Between a robot's shoulders and its moving head there is an open gap with bearings and cables in it. This piece closes it. Positions are from the head's turning axis, heights from the floor.

- The torso's opening, seen from front or back, is 162 mm wide and starts at 1,040 mm, with 26 mm lower corners. The torso's surface data is supplied, and the new piece continues it.
- Four pillars end at 1,092 mm, 36 mm to each side and 36 mm ahead and behind. Each has an M4 thread.
- A flange of 25 mm radius is already in place on the axis when this piece goes on from above. Later, turning parts sweep 46 mm from the axis between 1,130 and 1,150 mm.
- The head turns and nods above: stay within 70 mm of the axis from 1,120 mm up, and end below 1,150 mm.
- It is seen from all sides, touched and wiped.
- 60 pieces a year.

The shape runs from broad shoulders into a round neck about 118 mm across, and it should be one piece, since a seam here would be seen from all sides. Printing in PA12 gives that shape at 60 a year; white paint finishes it.

The shell is 3 mm thick. Its outline is 158 mm wide and starts at 1,042 mm, so an even 2 mm gap shows against the torso. The neck ends at 1,146 mm with a bore of about 112 mm, clear of the 46 mm sweep.

For fastening, two ribs cross the inside from front to back, each 14 mm wide and 4 mm thick, and rest on the pillars. Their inner edges lie 29 mm from the middle, so the collar drops past the 25 mm flange. The screws stand 51 mm from the axis, inside the neck's bore, so they go in from above and no screw shows outside.

The model, in CadQuery:

```python
"""Collar."""

import math
import cadquery as cq

COLLAR_ROWS = (
    (995, 171, 112, 118, 4.2), (1020, 171, 112, 118, 4.2), (1046, 171, 108, 114, 3.7), (1070, 165, 97, 103, 3.2),
    (1088, 152, 80, 85, 2.7), (1099, 130, 67, 69, 2.2), (1106, 104, 62, 62, 2), (1110, 77, 61, 61, 2),
    (1119, 63, 60, 60, 2), (1133, 60, 60, 60, 2), (1150, 59, 59, 59, 2))
WALL = 3  # printed shells
FAR = 400  # beyond every skin
CLEAR = {3: 3.4, 4: 4.5, 5: 5.5, 6: 6.6}  # clearance holes
COLLAR_HALF, COLLAR_Z, COLLAR_CORNER, NECK_TOP = 79, 1042, 24, 1146
PILLAR_XY = 36
PILLAR_TOP = 1092
COLLAR_RIB = (14, 4)


def polar(r, angle):
    return r * math.cos(math.radians(angle)), r * math.sin(math.radians(angle))


def smoothed(rows, step):
    """Sections at about even steps on the cubic spline that the rows control."""
    rows = [[2 * a - b for a, b in zip(rows[0], rows[1])], *rows, [2 * a - b for a, b in zip(rows[-1], rows[-2])]]
    sections = []
    for four in zip(rows, rows[1:], rows[2:], rows[3:]):
        count = max(3, round(math.dist(four[1], four[2]) / step))
        for t in (k / count for k in range(count)):
            weights = ((1 - t) ** 3, 3 * t**3 - 6 * t**2 + 4, -3 * t**3 + 3 * t**2 + 3 * t + 1, t**3)
            sections.append([sum(w * v for w, v in zip(weights, column)) / 6 for column in zip(*four)])
    return sections + [rows[-2]]


def oval(n, angles, crown=0.25):
    """Points round a unit section: fullness 2 is an ellipse, 6 nearly square; crown bows its sides."""
    for c, s in (polar(1, angle) for angle in angles):
        r = 1
        for _ in range(8):
            r /= (abs(r * c) ** n + (1 - crown) * abs(r * s) ** n + crown * (r * s) ** 2) ** (1 / n)
        yield r * c, r * s


def lofted(rings, inset, tolerance):
    """A smooth solid through rings of points, each point sunk by inset square to the surface; the ends stay flat."""
    last, sunk = len(rings) - 1, []
    for i, ring in enumerate(rings):
        before, after = rings[max(i - 1, 0)], rings[min(i + 1, last)]
        round_ways = [(ring[(k + 1) % len(ring)] - p).normalized() + (p - ring[k - 1]).normalized() for k, p in enumerate(ring)]
        moves = [way.cross(b - a).normalized() * -inset for way, a, b in zip(round_ways, before, after)]
        if i in (0, last):
            mean = sum(move.z for move in moves) / len(moves)
            moves = [cq.Vector(move.x, move.y, mean) for move in moves]
        sunk.append([p + move for p, move in zip(ring, moves)])
    side = cq.Face.makeSplineApprox([ring + ring[:1] for ring in sunk], tol=tolerance, minDeg=3)
    ends = [cq.Face.makeFromWires(cq.Wire.assembleEdges([edge])) for edge in side.Edges() if edge.IsClosed()]
    return cq.Solid.makeSolid(cq.Shell.makeShell([side, *ends]))


def upright_rings(rows, step, angles):
    def section(z, half, front, back, n):
        return [cq.Vector(half * u, (back if v > 0 else front) * v, z) for u, v in oval(n, angles)]

    return [section(*row) for row in smoothed(rows, step)]


def skin(rows, inset=0):
    return cq.Workplane(obj=lofted(upright_rings(rows, 12, range(0, 360, 5)), inset, 0.04))


width, height = COLLAR_RIB
pillar_plane = cq.Workplane("XY", origin=(0, 0, PILLAR_TOP))
ribs = pillar_plane.rarray(2 * PILLAR_XY, 1, 2, 1).box(width, 2 * FAR, height, centered=(True, True, False))
holes = pillar_plane.rarray(2 * PILLAR_XY, 2 * PILLAR_XY, 2, 2).circle(CLEAR[4] / 2).extrude(height)
room = skin(COLLAR_ROWS, WALL).cut(ribs)

collar = (
    cq.Workplane("XY", origin=(0, 0, COLLAR_Z))
    .box(2 * COLLAR_HALF, 2 * FAR, NECK_TOP - COLLAR_Z, centered=(True, True, False))
    .edges("|Y and <Z")
    .fillet(COLLAR_CORNER)
    .intersect(skin(COLLAR_ROWS))
    .cut(room)
    .cut(holes)
)

result = collar
```
